Each camera of an outdoor robot sits in an aluminium tube with a cap at either end, and every one of those joints needs a seal against rain and jets. Two cameras make four seals a robot, 400 a year.

The tube is 105 x 124 mm outside with 18 mm corners and a 2.5 mm wall, thickened inside to 6 mm or more where pads and ledges run its whole length, on most of both flanks and part of the top. The caps have the same outline and a wall of about 4 mm. Four M4 screws at (±41, ±50) from the centre run through solid corner bosses and draw the cap up until 0.8 mm is left between the faces. The front cap also sets where the lens sits behind its window, so the joint shouldn't be springy. Caps come off when a camera is changed.

Foam would leave the cap floating, so I use solid EPDM sheet, which also stands sun and ozone. It is 1 mm thick and closes to 0.8, a squeeze of 20%. Thin solid rubber gives way little after that, so the cap stays where it was screwed.

The outline is 0.3 mm inside the tube's all round, which about takes up the bulge where the tube's wall is 2.5 mm: rubber keeps its volume, so the 2.2 mm under that wall grow by 0.55, half of it outward. At the pads and ledges the strip's whole 3.7 mm is squeezed and grows by 0.93, so it will stand about 0.16 mm proud. At the corners the inset falls further short. Each boss squeezes about 200 mm² of rubber and drives out 40 mm³, some 0.9 mm at the edges, so the seal will stand about 0.6 mm proud of the tube there. Sun and fingers can reach that much; EPDM stands the sun, and the rubber between the faces seals as before. The inner edge follows the caps' 4 mm wall and not the tube's 2.5: a strip 3.7 mm wide can be handled and laid without curling, and at least 2.2 mm of it is pinched by the tube.

At the corners it widens over the bosses and has 4.5 mm holes, so the four screws locate it and the seal runs unbroken round them. It is the same at both ends and either way up. Laser cutting from sheet needs no die at 400 a year.

The part in CadQuery (millimetres):

```python
"""Pod gasket."""

import cadquery as cq

GASKET = 1
POD_W = 105
POD_H = 124
POD_CORNER = 18
POD_WALL = 2.5
POD_SCREW = (41, 50)
CLEAR = {2: 2.4, 3: 3.4, 4: 4.5, 5: 5.5, 6: 6.6, 8: 9}


def pod_shape(inset=0):
    return (
        cq.Workplane("XY")
        .rect(POD_W - 2 * inset, POD_H - 2 * inset)
        .extrude(GASKET)
        .edges("|Z")
        .fillet(POD_CORNER - inset)
    )


def pod_room(inset=POD_WALL):
    """The hollow, round the four corner bosses."""
    x, y = POD_SCREW
    size = 30 + 5.5
    middle = (30 - 5.5) / 2
    bosses = (
        cq.Workplane("XY")
        .rarray(2 * (x + middle), 2 * (y + middle), 2, 2)
        .rect(size, size)
        .extrude(GASKET)
        .edges("|Z")
        .fillet(5)
    )
    return pod_shape(inset).cut(bosses)


result = (
    pod_shape(0.3)
    .cut(pod_room(POD_WALL + 1.5))
    .faces(">Z")
    .workplane(origin=(0, 0, GASKET))
    .rarray(2 * POD_SCREW[0], 2 * POD_SCREW[1], 2, 2)
    .hole(CLEAR[4])
)
```
